- Two of these carry a control box in front of a lifter's mast.
- Datum: the front face of the mast's leg, which is 30 mm wide with corners rounded at 5 mm; distances run forward.
- The box is 145 mm deep behind its door, weighs about 12 kg with its contents and stands on top of the arms, its back against the legs. Its lower back edge is rounded at 3 mm.
- Two M8 bolts go up through each arm into the box's floor, at 35 and 95 mm. Each runs in a steel sleeve, 14 mm outside and 30 mm long.
- The bolts are tightened fully and must not work loose.
- Rain and site dirt. 300 a year.

Strength hardly matters here: each arm bears some 60 N at about 75 mm, only 4.4 N m at the leg. What counts is a flat top, a good joint to the leg and a firm seat for the bolts.

A 30 x 30 mm tube is as wide as the leg, so its sides come flush with the leg's. It can be welded on all round, but the side welds must fill the gap over the leg's rounded corners, which opens from 0.7 to 5 mm under the arm's walls. The wall is 2.5 mm and plain S235 is enough.

The weld across the top has little room: the box's lower back edge sits in that corner and leaves a bead only 1.2 mm thick. A thicker one would hold the box off its seat, so this bead is ground down to 1.5 mm along each face, which makes it 1.1 mm thick. It still holds easily, as 4.4 N m over the tube's height pulls on it with only 150 N.

I saw it 122 mm long. That passes the front bolt by 27 mm and ends well behind the door.

The bolt holes are 14.4 mm, wider than M8 needs, because a sleeve is welded into each. Without it a fully tightened bolt would squeeze the thin walls together and lose its tension. The holes are 0.4 mm wider than the sleeve, because in holes of just 14 mm it may not go through both walls. The sleeve's welds are ground flush, so that the box stands flat. The open front end gets a plastic plug.

CAD program (FreeCAD, mm):

```python
"""Box arm. It is drawn with z forward from the leg's front face and y up.

MAST_Y and BOX_BOLT_Y are places on the lifter, where forward is minus and the leg's front face lies at -210.
"""

import FreeCAD as App
import Part
from FreeCAD import Vector

MAST_Y = -170
LEG_W = 30
LEG_D = 80
MAST_FRONT = MAST_Y - LEG_D / 2
ARM_TUBE_WALL, ARM_TUBE_R, BOX_ARM_L, BOX_BOLT_Y = 2.5, 4, 122, (-245, -305)
CRUSH_D = 14  # for the sleeves that keep the bolts from crushing the tube
WELD_GAP = 0.4  # a welded sleeve has this much play in its hole
ALONG_Y = Vector(0, 1, 0)


def rounded(w, h, r, z0, z1):
    box = Part.makeBox(w, h, z1 - z0, Vector(-w / 2, -h / 2, z0))
    corners = [e for e in box.Edges if e.BoundBox.ZLength > (z1 - z0) / 2]
    return box.makeFillet(r, corners)


def box_tube(w, h, wall, r, length):
    outside = rounded(w, h, r, 0, length)
    return outside.cut(rounded(w - 2 * wall, h - 2 * wall, r - wall, 0, length))


arm = box_tube(LEG_W, LEG_W, ARM_TUBE_WALL, ARM_TUBE_R, BOX_ARM_L)  # the weld across its top is ground to 1.5 along each face, to clear the box
for y in BOX_BOLT_Y:
    arm = arm.cut(Part.makeCylinder((CRUSH_D + WELD_GAP) / 2, 2 * LEG_W, Vector(0, -LEG_W, MAST_FRONT - y), ALONG_Y))

result = arm
Part.show(result)
```
